- Carries two inert training barrels side by side at the front of a bomb disposal robot.
- Datum: the middle of the supporting arm, a 12 mm thick upright steel plate. Its top edge is flat for 59 mm along the barrels.
- Barrels: axes 110 mm to the left and right of the arm.
- Each is gripped by a pair of clamp blocks, 50 mm long and 86 mm wide, with M10 bolts 32 mm to each side of the barrel's axis. The bolts must stay put while the nuts are undone.
- Mass: 2.3 kg a side with clamps. Allow for jolts of 5 g. Nothing is fired.
- The bar is welded to the arm.
- Rain; 40 a year.

Since the barrels are inert there is no recoil, and only weight and jolts count. A jolt gives 2.3 × 9.81 × 5 = 113 N on each side, 104 mm out from the arm's face, or 11.7 Nm. A flat bar of 40 × 6 mm has a section modulus of 240 mm³, so the stress at the arm is 49 MPa.

I laser-cut it from S355, which welds to the steel arm. It is 312 mm long and leaves 14 mm beyond the outer bolts. At 40 mm wide it lies fully on the arm's flat edge, with room for a fillet weld at each side.

The four holes, 78 and 142 mm from the middle, are tapped M10. The bolts are screwed in from below and stay there as studs, so a barrel can be changed from above with nothing to hold underneath.

The model, in CadQuery:

```python
"""Tool bar."""

import cadquery as cq

SIDES = {-1: "left", 1: "right"}
TOOL_BAR_T = 6
BARREL_Y = 110
TOOL_BOLT_Y = 32

result = (
    cq.Workplane("XY")
    .rect(40, 2 * (BARREL_Y + TOOL_BOLT_Y + 14))
    .extrude(-TOOL_BAR_T)
    .edges("|Z")
    .fillet(6)
    .cut(
        cq.Workplane("XY")
        .pushPoints([(0, s * BARREL_Y + k * TOOL_BOLT_Y) for s in SIDES for k in SIDES])
        .circle(10 / 2)
        .extrude(-TOOL_BAR_T)
    )
)
```
